A drone's arm folds sideways at this part, which is fixed to the body. The datum is on the arm's axis, x outward, level with the hinge pin. The body's seat is at x -40, with a 22 mm hole and four M3 threads, 34 apart across and 18 up. The 5 mm pin stands at y 6. The arm's tongue is 14 thick and 15.9 over its bosses, with its far side at y -6.5 when spread. A locking sleeve comes over the joint from outside: a 20° cone, 32.2 across at x 17, then a 30.35 bore. A 6.6 mm bundle of wires passes through. Lift of 42 N acts at x 329. Folded 108° toward +y, the arm's stop presses on this part's side, 13 from the axis, with up to 1.4 kN. Outdoor use; 80,000 a year.

Lift gives 42 x 329 = 13.8 N m at the pin and 42 x 369 = 15.5 N m at the seat. About 300 N of that comes on each lower screw. With 80,000 a year and a hollow, branched shape, I choose die-cast A380, machined only where it fits other parts.

A 42 x 30 flange, 4 thick, carries the screws, and a 21.9 mm spigot centres it. The body is 26 wide, so its flat side lies 13 from the axis and takes the folded stop.

The fork is milled 16.2 wide, 0.15 clear of the tongue's bosses on each side. It opens toward +y and outward; its back wall at y -6.5 stops the spread arm. Local bosses bring the pin's length to 29 mm, and the hole is reamed.

The round nose is 30 mm across, with a matching 20° cone that takes the sleeve's load. An 18 mm bore leads the wires in, and a 3 mm deep groove in the fork's back keeps the closing arm off them.

CAD program (FreeCAD, mm):

```python
"""Arm root."""

import math
import FreeCAD as App
import Part
from FreeCAD import Vector

DRAFT = 1.5
CLEAR_M3 = 3.4
ROOT_L, ROOT_W, ROOT_H, ROOT_END = 40, 26, 28, 15
FLANGE_W, FLANGE_H, FLANGE_T = 42, 30, 4
SPIGOT_D, SPIGOT_L, ROOT_BORE = 22, 3, 18
ROOT_PITCH = (34, 18)
PIN_D = 5
PIN_Y = 6
PIN_GRIP = 29
FORK_W, FORK_BACK, FORK_END, FORK_R, FORK_WEB, LOOM_RELIEF = 16.2, -6.5, -9.1, 4.2, 3.5, 3
CHANNEL_W = 9.4
NOSE_D, NOSE_END = 30, 32
CONE_X = 20
CONE_ANGLE = 20
SLEEVE_X = 17
X, Y, Z = Vector(1, 0, 0), Vector(0, 1, 0), Vector(0, 0, 1)


def tan(angle):
    return math.tan(math.radians(angle))


def grid(length, width, x=0, y=0):
    return [(x + i * length / 2, y + j * width / 2) for i in (1, -1) for j in (1, -1)]


def polygon(points):
    return Part.Face(Part.makePolygon(points + points[:1]))


def drafted(d, length, draft, base, direction):
    """A round pad or pocket that narrows on the way by the draft."""
    return Part.makeCone(d / 2, d / 2 - length * tan(draft), length, base, direction)


def turned(profile):
    """The profile (radius, x) revolved about the arm's axis."""
    return polygon([Vector(x, r, 0) for r, x in profile]).revolve(Vector(0, 0, 0), X, 360)


def parted(w, h, r, start, end):
    """A rounded rectangle whose sides draw in above and below the parting."""
    edge = w / 2 - h / 2 * tan(DRAFT)
    corners = [(w / 2, 0), (edge, h / 2), (-edge, h / 2), (-w / 2, 0), (-edge, -h / 2), (edge, -h / 2)]
    s = polygon([Vector(start, y, z) for y, z in corners]).extrude(X * (end - start))
    edges = [e for e in s.Edges if e.BoundBox.XLength > 1 and abs(e.CenterOfMass.z) > r]
    return s.makeFillet(r, edges)


def rounded(x, y, w, h, r):
    """The outline of a rounded rectangle across the arm, centred on y."""
    a, b = w / 2 - r, h / 2 - r
    k = r * math.sqrt(0.5)
    arcs = [
        (Vector(x, y + a + r, b), Vector(x, y + a + k, b + k), Vector(x, y + a, b + r)),
        (Vector(x, y - a, b + r), Vector(x, y - a - k, b + k), Vector(x, y - a - r, b)),
        (Vector(x, y - a - r, -b), Vector(x, y - a - k, -b - k), Vector(x, y - a, -b - r)),
        (Vector(x, y + a, -b - r), Vector(x, y + a + k, -b - k), Vector(x, y + a + r, -b)),
    ]
    edges = []
    for i, arc in enumerate(arcs):
        edges.append(Part.Arc(*arc).toShape())
        edges.append(Part.LineSegment(arc[2], arcs[(i + 1) % 4][0]).toShape())
    return Part.Wire(edges)


def loom_relief():
    """A groove in the fork's back, so that the closing arm can't pinch its wires."""
    start, end = NOSE_END, FORK_END + FORK_WEB
    w, h, y = 4 * LOOM_RELIEF, CHANNEL_W + 0.6, FORK_BACK + LOOM_RELIEF
    inset = (start - end) * tan(1)
    return Part.makeLoft([rounded(start, y, w, h, 3),
                          rounded(end, y, w - 2 * inset, h - 2 * inset, 3 - inset)], True, True)


def cone_d(x):
    """The diameter of the lock's cone, so far along the arm."""
    return NOSE_D + 2 * (CONE_X - x) * tan(CONE_ANGLE)


def root_casting():
    r, collar, face = NOSE_D / 2, cone_d(SLEEVE_X - 0.5) / 2, FLANGE_T - ROOT_L
    crown = [(z, face + (ROOT_PITCH[1] / 2 - 1 - abs(z)) * tan(0.8)) for z in (-FLANGE_H, 0, FLANGE_H)]  # draft on the flange's face
    p = parted(FLANGE_W, FLANGE_H, 7, -ROOT_L, face + 1)
    p = p.cut(polygon([Vector(x, -FLANGE_W, z) for z, x in crown + [(0, 0)]]).extrude(Y * (2 * FLANGE_W)))
    p = p.fuse(parted(ROOT_W, ROOT_H, 5, -ROOT_L, ROOT_END)).removeSplitter()
    p = p.cut(turned([(r, ROOT_END), (r + 4, ROOT_END - 2), (r + 4, ROOT_END)]))
    p = p.fuse(drafted(SPIGOT_D - 0.1, SPIGOT_L, 3, Vector(-ROOT_L, 0, 0), -X)).removeSplitter()
    p = p.fuse(turned([(0, ROOT_END - 7), (r - 2.4, ROOT_END - 7), (collar, ROOT_END - 1.5), (collar, SLEEVE_X - 0.5), (r, CONE_X),
                       (r, NOSE_END - 1), (r - 0.7, NOSE_END), (0, NOSE_END)])).removeSplitter()
    for s in (1, -1):
        p = p.fuse(drafted(11.5, (PIN_GRIP - FORK_W) / 2, 3, Vector(0, PIN_Y, s * FORK_W / 2), Z * s)).removeSplitter()
    start = -ROOT_L - SPIGOT_L
    p = p.cut(drafted(ROOT_BORE, FORK_END + 2 - start, 2, Vector(start, 0, 0), X))
    return p.cut(loom_relief()).removeSplitter()


def fork_slot():
    s = Part.makeBox(60, ROOT_W - FORK_BACK, FORK_W, Vector(FORK_END, FORK_BACK, -FORK_W / 2))
    edges = [e for e in s.Edges if e.BoundBox.YLength > 1 and abs(e.CenterOfMass.x - FORK_END) < 0.01]
    return s.makeFillet(FORK_R, edges)


p = root_casting()
p = p.cut(fork_slot())
p = p.cut(Part.makeCylinder(PIN_D / 2, 2 * PIN_GRIP, Vector(0, PIN_Y, -PIN_GRIP)))
for y, z in grid(*ROOT_PITCH):
    p = p.cut(Part.makeCylinder(CLEAR_M3 / 2, FLANGE_T, Vector(-ROOT_L, y, z), X))

result = p.removeSplitter()
Part.show(result)
```
